Design the lower half of a shoe-worn motion pod, carrying strap, electronics and cell. Datum in mm: short wing's underside z=0, x outward, y towards the ankle.

- Shoe: underside flat for x>0, falling 48° for x<0 over a 28 radius, level again at z=−32. A pad is let in 0.5.
- Cover: ceiling z=14.5; its outer face spans x −41 to 50, y −36 to 37. Five 1.7 screws enter it at (−33.6,30.6,−24), (−35.4,−6,−26), (38.5,20,3.8), (41.6,−18,3.8), (2.4,−26,3.4). It presses a foam ring, 1.6 wide, down to 1.3 along its walls and under bulkheads at x=−29.2 and x=38.1 (33.8 beyond y=18). Noses 3.2 across, round the first two screws, enter the base by 1.2 and locate the cover; a 2x1 O-ring seals the fifth. Pads over the lamp board's supports reach down to z=13.65.
- Webbing, 20x1.2, tugs 100 N at (48,3.8) and (−36.4,11.1).
- Charging block, x 7.1, y 27.3, at (21.3,−9.4); its board at z=4.
- Tray screws: (24.8,−29.2), (24.8,15).
- Cell: x −3.5 to 33.5, y −18 to 12, top z=11.6.
- Lamp board: z=12.7, screws (12.5,−20.2), (29.4,−20.2).
- Main board: 5.5 above the slope, three screws square to it at (−10.5,−9.3), (−10.5,5.3), (−31.5,−7.5), x here measured along the slope from its top edge at x=0.

A 700 N tread on the cover must bypass the cell. Expect sweat; 2,000 yearly.

The tug decides the material. A bar 3.2 mm wide and 5 mm deep across a 31.6 mm slot sees up to 100/4 x (31.6 − 10) = 540 N mm, or about 74 MPa. That is too much for PC-ABS, so I mould the base in PBT-GF30. Deep cheeks frame this slot, and ribs tie them to the two nearest screws.

The floor, 2 mm thick above the pad, sits 1.2 mm inside the cover's outer face. A rib 1.2 mm high locates the foam ring. The charging block's collar has a 1.7 mm wall.

Fences beside the cell rise to z=14.35, so a sinking cover meets them early. The lamp board's posts and rests carry load too.

Everything draws square to the short wing except the main board's three pilots. Those are drilled in a jig, which at 2,000 a year is cheaper than angled cores. Gussets on the posts' downhill side let them leave the mould.

CAD program (build123d, mm):

```python
"""Base."""

import functools
import math
from build123d import *

FAR = 80
UPWARD, DOWNWARD = (Align.CENTER, Align.CENTER, Align.MIN), (Align.CENTER, Align.CENTER, Align.MAX)
DRAFT, RIB_DRAFT, PIN_DRAFT = 2, 0.75, 0.6
HEIGHT = 17
RIDGE_X, RIDGE_R, RIDGE_TURN, WING_R, WING_TURN = 6.7, 30, 34, 220, 15
WING_SLOPE, ARCH_R, FOOT_DROP, FOOT_R = 48, 28, 32, 6
LONG_TIP, LONG_YAW, SHORT_TIP = (-39.8, 10, -FOOT_DROP), -6, (50, 0, 0)
FLANKS = ((LONG_TIP, 180 + LONG_YAW, DRAFT), ((0, -33, 0), 239, DRAFT), ((0, -35.7, 0), 270, DRAFT), ((45.5, -20, 0), 322, DRAFT), (SHORT_TIP, 0, DRAFT))
BEVELS = (((-20, -15, 2.5), 200, 42.5), ((20, -25, 16), 275, 62), ((36.5, 0, HEIGHT), 0, 45))
REARS = (((0, 22, 0), 78, 13), ((0, 22.6, 0), 95, 26))
FLANK_RADII, BEVEL_RADII, REAR_R = (13, 28, 16, 20), (38, 19), 60
BAND_R, SHOULDER_R, TIP_RADII, HEEL_R = 4.5, 3, (2.5, 4), 5
WALL, FLOOR = 2, 2.5
LIP = 1
PLAY = 0.1
FIT, WIDE_FIT = 0.15, 0.2  # room on each side between mouldings, up to 30 mm across and beyond
LEAD_IN = 0.3
EDGE_CHAMFER = 0.3  # the base's lead-in
BULKHEADS = (((-29.2, 45), (-29.2, -45)), ((38.1, -45), (38.1, 13.5), (33.8, 18), (33.8, 45)))
GASKET_W = 1.6
GASKET_GAP = 1.3
GASKET_INSET = LIP + WIDE_FIT + EDGE_CHAMFER
BULKHEAD_T = 1.2
KERB_T, KERB_H = 1, 1.2  # the gasket is laid against this rib, which makes its groove with the shell's lip
SCREW_D = 1.7
SEAT = 2
SPIGOT_DS = (5.4, 5.4, 4.8, 4.8, 6)
NOSE_D, NOSE_PLAY, NOSE_SLACK, NOSE_LS = 3.2, 0.05, 0.4, (1.2, 1.2, 0, 0, 0)
RECESS_D = 3.8
CASE_SCREWS = (((-33.6, 30.6, -26), 78), ((-35.4, -6, -28), 206), ((38.5, 20, 1.8), 95), ((41.6, -18, 1.8), 322), ((2.4, -26, 1.4), 250))
GLAND_D = 4.3
GLAND_DEPTH = 0.72
GLAND = Pos(CASE_SCREWS[-1][0]) * Pos(0, 0, SEAT - GLAND_DEPTH)
BAR_W, BAR_R = 3.2, 1
BAR_H = 5
LONG_EYE = Pos(LONG_TIP) * Rot(0, 0, LONG_YAW) * Pos(3.3, 1.5, BAR_H / 2)
SHORT_EYE = Pos(SHORT_TIP) * Rot(0, 0, 180) * Pos(2, -3.8, BAR_H / 2)
EYES = ((LONG_EYE, 26.5, 3.1, 7.2, 1.5), (SHORT_EYE, 31.6, 3.6, 7.8, 3.5))
NOTCH_MARGIN = 0.6
CHEEKS = ((0, 2, WALL + WIDE_FIT), (3.5, 3, LIP + WIDE_FIT))
TIE_W, TIE_H = 3.6, 1.1  # ribs from the cheeks at the short wing's bar to the two screws beside it
PAD_T, PAD_SINK, PAD_GAP, PAD_BORDER = 1, 0.5, 0.25, 0.8  # the recess runs on past the pad's long end as a sunk border
PAD_CORNERS = ((-27.2, -15.3, 3), (5, -33.4, 26), (29.5, -33.4, 13), (34.4, -30, 3), (34.4, 23, 3), (-0.5, 19.8, 45), (-27, 32, 3))
PORT_AT, PORT_L, PORT_W = (21.3, -9.4), 27.6, 7.4
COLLAR_WALL, COLLAR_PROUD, COLLAR_R = 1.7, 0.6, 0.4
COLLAR_TOP = 3
CEILING = HEIGHT - WALL
CROWN = 2.5  # the flat top is thicker where it spans the cell
MASK_GAP = 1.5
LIGHT_T = 0.8
LIGHT_Z = CEILING - MASK_GAP - LIGHT_T
LIGHT_POSTS, LIGHT_POST_D, LIGHT_RESTS, LIGHT_REST_L = ((12.5, -20.2), (29.4, -20.2)), 3, (14.2, 29.6), 3.4
POST_D = 3.6
POST_HOLE_D = 1.1
POST_HOLE_L = 3.6
CONTACT_Z, CONTACT_T = 4, 0.8
CONTACT_RESTS, REST_D = ((10.5, -16.5), (31.5, -16.5), (10.5, 9.5), (31.5, 9.5)), 2
TRAY_T = 1.6
EAR_T = 1
TRAY_POST_D = 3
TRAY_POSTS = ((24.8, -29.2), (24.8, 15))
TRAY_Z = CONTACT_Z + CONTACT_T
EAR_Z = TRAY_Z + TRAY_T - EAR_T
WING = Location(Plane.XY.rotated((0, -WING_SLOPE, 0)))
MAIN_Z = 5.5
MAIN_POSTS, MAIN_RESTS = ((-10.5, -9.3), (-10.5, 5.3), (-31.5, -7.5)), ((-28, 19),)
CELL_W = 30
CELL_END, CELL_Y, CELL_GAP = 33.5, -3, 0.5
BAY = CELL_W / 2 + CELL_GAP
FENCE_T, FENCE_TOP, SIDE_FENCE_L, SIDE_FENCE_X = 1.2, 8.5, 4, 6
END_FENCE_SPAN, END_FENCE_FOOT, END_FENCE_TIP = 16, 2.7, 0.8
PROP_GAP = 0.15
MAIN_BOARD = WING * Pos(0, 0, MAIN_Z)


def facet(point, heading, lean):
    h, up = math.radians(heading), math.radians(lean)
    return Plane(point, z_dir=(math.cos(h) * math.cos(up), math.sin(h) * math.cos(up), math.sin(up)))


def lying_on(edges, *planes):
    return [e for e in edges if all(abs(p.to_local_coords(e @ t).Z) < 0.001 for p in planes for t in (0, 0.5, 1))]


def touches(edge, shape):
    return all(shape.distance_to(edge @ t) < 0.001 for t in (0.3, 0.6))


def faceted(planes, radii):
    """What lies behind a row of facets, with the creases between them rounded."""
    with BuildPart() as block:
        Box(2 * FAR, 2 * FAR, 1.2 * FAR)
        for plane in planes:
            split(bisect_by=plane, keep=Keep.BOTTOM)
        for one, other, radius in zip(planes, planes[1:], radii):
            fillet(lying_on(block.edges(), one, other), radius)
    return block.part


@functools.cache
def sides(inset):
    """What lies within the flanks, and what lies beyond the rear facets, both moved so far inward."""
    flanks, rears = ([facet(*row).offset(-inset) for row in rows] for rows in (FLANKS, REARS))
    return faceted(flanks, [r - inset for r in FLANK_RADII]), faceted([Plane(p.origin, z_dir=-p.z_dir) for p in rears], [REAR_R + inset])


@functools.cache
def skin(inset=0):
    """The pod's outer body, open-ended below, or the body that lies so far inside it."""
    flanks, bevels = ([facet(*row).offset(-inset) for row in rows] for rows in (FLANKS, BEVELS))
    flank, ankle = sides(inset)
    bevel = faceted(bevels, [r - inset for r in BEVEL_RADII])
    with BuildPart() as nose:
        add(flank)
        add(bevel, mode=Mode.INTERSECT)
        shoulder = [e for e in nose.edges() if touches(e, flank.shell()) and touches(e, bevel.shell()) and (e @ 0.5).Z > -FOOT_DROP and (e @ 0.5).Y < FAR - 1]
        fillet(shoulder, SHOULDER_R - inset)
    with BuildPart() as heel:
        add(faceted(flanks[:1], ()))
        add(ankle, mode=Mode.SUBTRACT)
        sharp = heel.part
        fillet([e for e in lying_on(heel.edges(), flanks[0]) if touches(e, ankle.shell())], HEEL_R - inset)
    bottom, side = -FOOT_DROP - 8, FAR - 30
    with BuildPart() as body:
        with BuildSketch(Plane.XZ):
            with BuildLine():
                flat = Line((FAR - 10, HEIGHT - inset), (RIDGE_X, HEIGHT - inset))
                ridge = JernArc(flat @ 1, flat % 1, RIDGE_R - inset, RIDGE_TURN)
                wing = JernArc(ridge @ 1, ridge % 1, WING_R - inset, WING_TURN)
                Polyline(wing @ 1, ((wing @ 1).X, bottom), (FAR - 10, bottom), flat @ 0)
            make_face()
        extrude(amount=side, both=True)
        crown = Shell(body.faces().filter_by(lambda f: f.normal_at().Z > 0.5))
        add(ankle, mode=Mode.SUBTRACT)
        fillet([e for e in body.edges() if touches(e, ankle.shell()) and touches(e, crown)], BAND_R - inset)
        for end, radius in zip((flanks[0], flanks[-1]), TIP_RADII):
            split(bisect_by=end, keep=Keep.BOTTOM)
            fillet([e for e in lying_on(body.edges(), end) if (e @ 0.5).Z > bottom + 1 and (e @ 0.5).Y > 1 - side], radius - inset)
        add(nose.part, mode=Mode.INTERSECT)
        add(sharp - heel.part, mode=Mode.SUBTRACT)
    return body.part


@functools.cache
def under(rise=0):
    """The room below the pod's underside, or below the surface that lies so far above it."""
    heel = -FOOT_DROP / math.tan(math.radians(WING_SLOPE))
    shift = rise * math.tan(math.radians(WING_SLOPE / 2))
    with BuildPart() as room:
        with BuildSketch(Plane.XZ) as profile:
            Polygon((FAR, rise), (-shift, rise), (heel - shift, rise - FOOT_DROP), (-FAR, rise - FOOT_DROP), (-FAR, -FAR), (FAR, -FAR), align=None)
            fillet(profile.vertices().sort_by_distance((0, 0, 0))[0], ARCH_R + rise)
            fillet(profile.vertices().sort_by_distance((heel, -FOOT_DROP, 0))[0], FOOT_R - rise)
        extrude(amount=FAR, both=True)
    return room.part


def dry_room(grow, inset=None, taper=0):
    """What lies between the bulkheads' middle lines, grown by so much at their feet, and so far inside the flanks and the rear."""
    slope, feet = math.tan(math.radians(taper)), (-FOOT_DROP + FLOOR, FLOOR)
    with BuildPart() as room:
        for z in (-FOOT_DROP - FLOOR, HEIGHT):
            with BuildSketch(Plane.XY.offset(z)):
                Polygon(*[(x + side * slope * (z - foot), y) for line, side, foot in zip(BULKHEADS, (-1, 1), feet) for x, y in line], align=None)
                offset(amount=grow, kind=Kind.INTERSECTION)
        loft(ruled=True)
        if inset:
            flank, ankle = sides(inset)
            add(flank, mode=Mode.INTERSECT)
            add(ankle, mode=Mode.SUBTRACT)
    return room.part


def pad_outline(grow=0, longer=0):
    corners = [Vector(x, y) for x, y, _ in PAD_CORNERS]
    for end, before in ((0, 1), (-1, -2)):
        corners[end] += (corners[end] - corners[before]).normalized() * longer
    with BuildSketch() as outline:
        Polygon(*corners, align=None)
        for (x, y, _), (*_, radius) in zip(corners, PAD_CORNERS):
            fillet(outline.vertices().sort_by_distance((x, y, 0))[0], radius)
        if grow:
            offset(amount=grow)
    return outline.sketch


def cheek(eye, length, width, reach, beyond, grow=0):
    """The block from which the slot and the cheeks at one strap bar are cut."""
    with BuildPart() as block:
        with BuildSketch(Plane(eye * Pos((BAR_W + width) / 2 + reach + grow, 0, BAR_H / 2 - WIDE_FIT + grow))):
            Rectangle(BAR_W + width + reach + 2 * grow, length + 2 * (beyond + grow), align=(Align.MAX, Align.CENTER))
        extrude(amount=-BAR_H / 2 - grow, taper=-DRAFT)
    return block.part


def pad_recess():
    with BuildPart() as recess:
        extrude(pad_outline(PAD_GAP, PAD_BORDER), amount=FAR / 2, both=True)
        add(under(PAD_SINK), mode=Mode.INTERSECT)
    return recess.part


def post_pilot():
    with BuildPart() as pilot:
        Cylinder(POST_HOLE_D / 2, POST_HOLE_L, align=DOWNWARD)
        Cone(POST_HOLE_D / 2, POST_HOLE_D / 2 + LEAD_IN, LEAD_IN, align=DOWNWARD)
    return pilot.part


def faces_at(part, rise):
    level = under(rise).shell()
    return Shell([f for f in part.faces() if all(touches(e, level) for e in f.edges())])


def seal_band(start, width):
    """A closed band on the base's floor, square below one that begins so far inside the outer edge of the shell's land."""
    with BuildPart() as blank:
        add(dry_room(BULKHEAD_T / 2 - start, GASKET_INSET + start))
        add(dry_room(BULKHEAD_T / 2 - start - width, GASKET_INSET + start + width), mode=Mode.SUBTRACT)
        add(under(FLOOR + GASKET_GAP), mode=Mode.INTERSECT)
    return faces_at(Solid.thicken(faces_at(blank.part, FLOOR + GASKET_GAP), -GASKET_GAP), FLOOR)


drilled = True

with BuildPart() as spigots:
    for ((x, y, z), _), d, nose in zip(CASE_SCREWS, SPIGOT_DS, NOSE_LS):
        with BuildPart() as spigot:
            with Locations((x, y, z + SEAT + nose)):
                Cone(d / 2 + PLAY, d / 2, d + 2 * nose, align=DOWNWARD)
            chamfer(spigot.faces().sort_by(Axis.Z)[-1].edges(), LEAD_IN)
    with BuildSketch(Plane.XY.offset(FLOOR + TIE_H)):
        _, length, width, *_ = EYES[1]
        for (seat, _), side in zip(CASE_SCREWS[2:4], (-1, 1)):
            end = (SHORT_EYE * Pos((BAR_W + width) / 2, side * length / 2)).position
            SlotArc(Edge.make_line(seat[:2], (end.X, end.Y)), TIE_W)
    extrude(amount=-2 * TIE_H)
    for ((x, y, z), _), nose, slack in zip(CASE_SCREWS, NOSE_LS, (0, NOSE_SLACK)):
        for flare, depth, taper in ((0, nose, 0), (LEAD_IN, LEAD_IN, 45)):  # the socket, and its lead-in
            across = NOSE_D + 2 * (NOSE_PLAY + flare)
            with BuildSketch(Plane.XY.offset(z + SEAT + nose)):
                with Locations((x, y)):
                    if slack:
                        SlotOverall(across + slack, across, rotation=90)
                    else:
                        Circle(across / 2)
            extrude(amount=-depth, taper=taper, mode=Mode.SUBTRACT)
    add(skin(LIP + WIDE_FIT), mode=Mode.INTERSECT)
cheeks = [cheek(*eye[:3], reach, beyond) & skin(inset) for eye, (reach, beyond, inset) in zip(EYES, CHEEKS)]
with BuildPart() as kerb:
    for face in seal_band(GASKET_W + PLAY, KERB_T).faces():
        add(Solid.extrude(Pos(0, 0, -PAD_SINK) * face, (0, 0, KERB_H + PAD_SINK)))
with BuildPart() as base:
    add(under(FLOOR))
    add(skin(LIP + WIDE_FIT), mode=Mode.INTERSECT)
    chamfer([e for e in base.edges() if touches(e, under(FLOOR).shell()) and touches(e, skin(LIP + WIDE_FIT).shell())], EDGE_CHAMFER)
    add([spigots.part, *cheeks, kerb.part])
    bay = BAY + FENCE_T / 2
    fences = [(SIDE_FENCE_X, CELL_Y + side * bay, HEIGHT - CROWN - PROP_GAP, SIDE_FENCE_L) for side in (-1, 1)]
    for x, y, top, length in fences + [(x, CELL_Y + bay, LIGHT_Z, LIGHT_REST_L) for x in LIGHT_RESTS]:  # the cell's bay
        with BuildSketch(Plane.XY.offset(top)):
            with Locations((x, y)):
                SlotOverall(length, FENCE_T)
        extrude(amount=-top, taper=-PIN_DRAFT)
    for y in (CELL_Y - END_FENCE_SPAN / 2, CELL_Y + END_FENCE_SPAN / 2):  # ramped, to guide the short bulkhead past the cell
        for z, length, spread in ((FENCE_TOP, END_FENCE_TIP, 0), (FLOOR - PLAY, END_FENCE_FOOT, PLAY)):
            with BuildSketch(Plane.XY.offset(z)):
                with Locations((CELL_END + CELL_GAP - spread, y)):
                    Rectangle(length, FENCE_T + 2 * spread, align=(Align.MIN, Align.CENTER))
        loft()
    for places, d, top in ((TRAY_POSTS, TRAY_POST_D, EAR_Z), (CONTACT_RESTS, REST_D, CONTACT_Z), (LIGHT_POSTS, LIGHT_POST_D, LIGHT_Z)):
        with Locations(*[(x, y, top) for x, y in places]):
            Cone(d / 2 + (top - PAD_T) * math.tan(math.radians(RIB_DRAFT)), d / 2, top - PAD_T, align=DOWNWARD)
    rise = MAIN_Z - FLOOR + PAD_SINK
    gusset = rise * math.tan(math.radians(WING_SLOPE + DRAFT))
    for places, d in ((MAIN_POSTS, POST_D), (MAIN_RESTS, REST_D)):  # gusseted on their downhill side, so that they draw
        for x, y in places:
            with BuildSketch(Plane(MAIN_BOARD * Pos(x, y))):
                RectangleRounded(d, d, d / 3)
            with BuildSketch(Plane(MAIN_BOARD * Pos(x - gusset / 2, y, -rise))):
                RectangleRounded(d + gusset, d + 3 * PLAY, d / 3)
            loft()
    add([under(), pad_recess()], mode=Mode.SUBTRACT)
    with BuildSketch(Plane.XY.offset(-COLLAR_PROUD)):
        with Locations(PORT_AT):
            SlotOverall(PORT_L + 2 * COLLAR_WALL, PORT_W + 2 * COLLAR_WALL, rotation=90)
    extrude(amount=COLLAR_PROUD + COLLAR_TOP)
    with BuildSketch():
        with Locations(PORT_AT):
            SlotOverall(PORT_L, PORT_W, rotation=90)
    extrude(amount=CONTACT_Z, both=True, mode=Mode.SUBTRACT)
    fillet(base.edges().filter_by_position(Axis.Z, -COLLAR_PROUD, -COLLAR_PROUD).filter_by(lambda e: e.center().X > PORT_AT[0] - PORT_W), COLLAR_R)
    chamfer(base.faces().filter_by_position(Axis.Z, COLLAR_TOP - PLAY, COLLAR_TOP + PLAY).filter_by(Plane.XY)[0].inner_wires()[0].edges(), LEAD_IN)
    for eye, length, width, *_ in EYES:
        with BuildSketch(Plane(eye)):
            with Locations(((BAR_W + width) / 2, 0)):
                SlotOverall(length - PLAY, width - PLAY, rotation=90)
                Rectangle(HEIGHT, length - width, align=(Align.MAX, Align.CENTER))
        extrude(amount=BAR_H / 2 + PLAY, both=True, taper=-RIB_DRAFT, mode=Mode.SUBTRACT)
        with BuildSketch(Plane(eye * Rot(90, 0, 0))) as bar:
            side = BAR_W / 2 - BAR_H / 2 * math.tan(math.radians(RIB_DRAFT))
            Polygon((BAR_W / 2, 0), (side, BAR_H / 2), (-side, BAR_H / 2), (-BAR_W / 2, 0), (-side, -BAR_H / 2), (side, -BAR_H / 2))
            fillet(bar.vertices().filter_by(lambda v: abs(v.Y) > PLAY), BAR_R)
        extrude(amount=length / 2 + NOTCH_MARGIN - FIT, both=True)
    with Locations(*[seat for seat, _ in CASE_SCREWS]):
        Cone(RECESS_D / 2 + PLAY, RECESS_D / 2 - PLAY, 2 * RECESS_D, align=DOWNWARD, mode=Mode.SUBTRACT)
        Cylinder(SCREW_D / 2 + WIDE_FIT, SEAT, align=UPWARD, mode=Mode.SUBTRACT)
    with Locations(GLAND):
        Cylinder(GLAND_D / 2, GLAND_DEPTH, align=UPWARD, mode=Mode.SUBTRACT)
    cored = [Pos(x, y, z) for places, z in ((TRAY_POSTS, EAR_Z), (LIGHT_POSTS, LIGHT_Z)) for x, y in places]
    with Locations(*cored, *[MAIN_BOARD * Pos(x, y) for x, y in MAIN_POSTS if drilled]):
        add(post_pilot(), mode=Mode.SUBTRACT)

result = base.part
```
